Two 6805 ball bearings (25 × 37 × 7 mm) carry the turning neck of a robot's screen. Their outer rings are held 8.00 mm apart by a separate ring with a 34 mm bore. Your part keeps the inner rings at the same distance, so that tightening the joint does not load the balls sideways.

It slides over a 24.99 mm journal and turns with it, 45 degrees each way at up to 60 degrees a second. The inner rings' faces end at about 28.8 mm diameter; beyond that lie the seals, which must not be touched. Screws along the axis may clamp the stack with up to 4 kN. The joint is closed and dry. One per robot, 200 a year.

The length is what matters: 8.00 mm with parallel ends, matched to the outer ring's spacer. I turn the ring from 6061-T6 tube and part it off.

The bore is 25.1 mm, a loose slide on the journal, because the bearings and not this ring do the centring. The outside is 28.5 mm. That covers nearly the whole face of the inner rings but stays 0.15 mm inside their edge, clear of the seals. To the 34 mm bore of the fixed spacer it leaves 2.75 mm all round.

The wall is therefore 1.7 mm and the end face 143 mm². At 4 kN that is 28 MPa, far below what this aluminium yields at, so steel would gain nothing here. It needs no finish in a closed, dry joint.

The part in OpenSCAD (millimetres):

```openscad
// Inner spacer.

$fn = 96;

BEARING = [25, 37, 7];  // 6805
SPACER = 8;

INNER_SPACER = [BEARING[0] / 2 + 0.05, 14.25];

eps = 0.01;

module ring(r0, r1, z0, z1) {
    translate([0, 0, z0])
        difference() {
            cylinder(r = r1, h = z1 - z0);
            translate([0, 0, -eps])
                cylinder(r = r0, h = z1 - z0 + 2 * eps);
        }
}

ring(INNER_SPACER[0], INNER_SPACER[1], 0, SPACER);
```
